- Job: carry a pair of wheels under a sweeper's roll-out litter bin.
- Datum: the bin's middle plane.
- Bin walls: 1.5 mm sheet, outer faces 322.7 mm to each side; their holes are cut to suit.
- Wheels: bought, 90 mm across, plain 12 mm bore, hub 23 mm wide and centred 335 mm to each side. They must turn freely and come off for replacement.
- Frame plates stand 355 mm to each side when the bin is home; nothing may touch them.
- Load: 590 N on one wheel, when a full 60 kg bin drops off an edge on to one pair.
- Water and grit; pushed by hand a few times a day.
- 400 a year.

The wheels' bore asks for 12 mm, and bright bar comes in that size with a running finish. So the axle is sawn from S235 bar, tapped M6 at both ends, and not turned at all.

One bar runs right across, rather than four stubs. The bin's walls are only 1.5 mm thick and could not hold a stub against bending. Each wheel acts 13 mm outside its wall: 590 N × 13 mm = 7.7 N m, or 45 MPa in the bar. Welded into both walls, it also ties them together. The weld goes on the inside of each wall only: the wheel's hub starts 0.8 mm off the outer face, and a bead there would jam it. The cost is that it crosses the bin's inside, where string can catch.

At 694 mm long it ends 0.5 mm outside the wheel's hub, so a screw and large washer keep the wheel on without pinching it. The threads are 16 mm deep for a 12 mm screw. With its head, about 3 mm remain to the frame.

CAD program (build123d, mm):

```python
"""Hopper axle."""

from build123d import *

SIDES = (-1, 1)
CUT = Mode.SUBTRACT
X, Y, Z = Vector(1, 0, 0), Vector(0, 1, 0), Vector(0, 0, 1)


def both(v, about=0):
    return about - v, about + v


def across(axis, at):
    """The sketch plane across an axis: x has (y, z), y has (x, z), z has (x, y); a plane is offset."""
    if isinstance(axis, Plane):
        return axis.offset(at), axis.z_dir
    return {"x": (Plane.YZ.offset(at), X), "y": (Plane.XZ.offset(-at), Y), "z": (Plane.XY.offset(at), Z)}[axis]


def push(axis, start, end, sketches, mode):
    plane, way = across(axis, min(start, end))
    extrude([plane * s for s in sketches], abs(end - start), dir=way, mode=mode)


def rod(axis, start, end, d, places=((0, 0),), mode=Mode.ADD):
    """Extrudes circles along an axis."""
    push(axis, start, end, [Pos(*p) * Face(Wire.make_circle(d / 2)) for p in places], mode)


def holes(axis, start, end, d, places=((0, 0),)):
    rod(axis, start, end, d, places, CUT)


CASTOR_Y = (325, 345)
AXLE_END = CASTOR_Y[1] + 2

with BuildPart() as axle:
    rod("z", *both(AXLE_END), 12)
    for side in SIDES:
        holes("z", side * (AXLE_END - 16), side * AXLE_END, 6)

result = axle.part
```
